A toy quadcopter's camera is tilted by hand and must stay where it is put. It turns on a journal held in a drum at its side. The rear half of the drum belongs to the bracket, and your part is the front half.

Datum: the tilt axis is x, y is up, z is forward, and the bracket's seam face is z = 0.

- The drum runs from x -16.3 to -26. It is 24 mm across, stepping down to 22.6 at x -23.6.
- The journal is 8.0 mm across from the camera to x -17.9. Behind it a flange of 10.4 mm reaches x -19.1 and must turn freely.
- Two 1.4 x 5 screws come from behind at x -20, y ±8, with their heads seated at z -1.2.
- Three 0.8 mm wires leave along the axis through the outer end.

The camera's weight can turn it with 1.2 N·mm at most. It is seen from the front and painted silver like its neighbours. Quantity: 100,000 a year.

Friction on the journal holds the tilt, so the cap is really a clamp. All but its outer end starts 0.3 mm in front of the seam. The screws therefore pull the collar onto the journal before the two drum halves can meet there, and tightening them sets the friction. They pull at x -20, though, outside the collar, which ends at x -17.7. With the gap all round, the cap would tip by about 2° until its outer end met the bracket, and grip the journal with one edge. So its outer end wall reaches back to the seam and rests on the bracket. The cap then sits square, and the collar still takes about two thirds of the pull. Whether that lasts through many tilts needs a test.

I mould it in ABS, which takes silver paint. The collar is masked, since paint there would rub off and change the grip. The collar is 1.4 mm wide with an 8.0 mm bore, and its inner face stops 0.2 mm short of the flange.

The rest is a 1.1 mm shell that leaves the flange free. Two bosses, 3.4 mm across and tied into the wall, give each screw 3.5 mm of plastic, its point included. Half of a 3.4 mm hole in the outer end lets the wires out on the axis, where tilting only twists them. The ends lean slightly for draft.

Two ribs tie each boss in, one to the shell and one to the collar. They are 0.55 mm thick at the seam and grow with their draft to 0.7 mm. Solid blocks there would put about 3.5 mm of plastic behind a 1.1 mm wall, and leave sink marks under the silver paint. For the same reason the pilot holes run on past the screws' points, from z 3.8 to z 6.8, which leaves 1.1 mm of wall in front. About 2.3 mm of plastic remains where a boss meets the wall. Whether the bosses themselves still show needs a trial moulding.

CAD program (build123d, mm):

```python
"""Drum cap. The front half of the drum. Its two screws draw it onto the camera's journal, which then stays as it is set."""

import functools
import math
from build123d import *

WALL = 0.9
DRAFT = 0.6
PILOT_D = 1.1
BOSS_D = 3.2
JOURNAL_D = 8
DRUM_D, DRUM_IN, DRUM_STEP, DRUM_OUT, DRUM_END_D, DRUM_WALL, COLLAR = 24, -16.3, -23.6, -26, 22.6, 1.1, 1.4
DRUM_SCREWS, DRUM_GAP, DRUM_HOLE_D = ((-20, -8), (-20, 8)), 0.3, 3.4
DRUM_FOOT = 1.3  # so much of the outer end reaches the seam, which keeps the cap square
DRUM_RIB = 0.55  # at the seam; the draft brings it to 0.7 at the shell
DRUM_PILOT_END = 6.8  # 3 past the screw's point, against sink marks; 1.1 of wall stays in front


def drafted(sketch, z0, z1, draft=DRAFT, mode=Mode.ADD):
    """Extrudes the sketch from z0 to z1, narrowing by the draft on its way."""
    extrude(sketch.moved(Pos(0, 0, z0)), abs(z1 - z0), dir=(0, 0, math.copysign(1, z1 - z0)), taper=draft, mode=mode)


def peg(at, d, z0, z1, draft=DRAFT, mode=Mode.ADD):
    """A round boss, d across at z0."""
    end = d - 2 * abs(z1 - z0) * math.tan(math.radians(draft))
    with Locations((*at, (z0 + z1) / 2)):
        if draft:
            Cone(*((d / 2, end / 2) if z1 > z0 else (end / 2, d / 2)), abs(z1 - z0), mode=mode)
        else:
            Cylinder(d / 2, abs(z1 - z0), mode=mode)


def pad(at, size, z0, z1, draft=DRAFT, mode=Mode.ADD):
    """A rectangular boss or rib of that size at z0."""
    with BuildSketch() as plan:
        with Locations(at):
            Rectangle(*size)
    drafted(plan.sketch, z0, z1, draft, mode)


bore = functools.partial(peg, mode=Mode.SUBTRACT)


def turned(profile, axis=Axis.Z, plane=Plane.XZ, mode=Mode.ADD):
    """Revolves a polygon."""
    with BuildSketch(plane) as section:
        Polygon(*profile, align=None)
    revolve(section.sketch, axis, mode=mode)


def drum_body(inset=0.0, inner_inset=0.0):
    """The whole drum, its ends crowned for draft."""
    lean = DRUM_D / 2 * math.tan(math.radians(DRAFT))
    near, far = DRUM_IN - inner_inset, DRUM_OUT + inset
    with BuildPart() as drum:
        step = DRUM_STEP + inset
        turned([(near, 0), (near, DRUM_D / 2 - inset), (step, DRUM_D / 2 - inset), (step, DRUM_END_D / 2 - inset), (far, DRUM_END_D / 2 - inset), (far, 0)], Axis.X, Plane.XY)
        with BuildSketch(Plane.XZ):
            Polygon((near, 0), (near - lean, DRUM_D / 2), (far + lean, DRUM_D / 2), (far, 0), (far + lean, -DRUM_D / 2), (near - lean, -DRUM_D / 2), align=None)
        extrude(amount=DRUM_D, both=True, mode=Mode.INTERSECT)
    return drum.part


def drum_bores():
    """The collar's bore, and the way out for the lead."""
    for x, d, length in ((DRUM_IN - COLLAR / 2, JOURNAL_D, COLLAR + 0.6), (DRUM_OUT, DRUM_HOLE_D, 3 * WALL)):
        with Locations((x, 0)):
            Cylinder(d / 2, length, rotation=(0, 90, 0), mode=Mode.SUBTRACT)


with BuildPart() as bosses:
    for x, y in DRUM_SCREWS:
        peg((x, y), BOSS_D + 0.2, 0, DRUM_D / 2, -DRAFT)
        pad((x + 1.6, y), (3.2, DRUM_RIB), 0, DRUM_D / 2, -DRAFT)  # to the collar
        pad((x, y + math.copysign(1.6, y)), (DRUM_RIB, 3.2), 0, DRUM_D / 2, -DRAFT)  # to the shell
    add(drum_body(WALL / 2, WALL / 2), mode=Mode.INTERSECT)
with BuildPart() as cap:
    add(drum_body())
    add(drum_body(DRUM_WALL, COLLAR), mode=Mode.SUBTRACT)
    add(bosses.part)
    # The gap in front of the seam, which spares the outer end
    pad(((DRUM_OUT + DRUM_FOOT) / 2, 0), (-DRUM_OUT - DRUM_FOOT, 2 * DRUM_D), DRUM_GAP, -DRUM_D, 0, Mode.SUBTRACT)
    split(bisect_by=Plane.XY)
    drum_bores()
    for at in DRUM_SCREWS:
        bore(at, PILOT_D, 0, DRUM_PILOT_END, 0)

result = cap.part
```
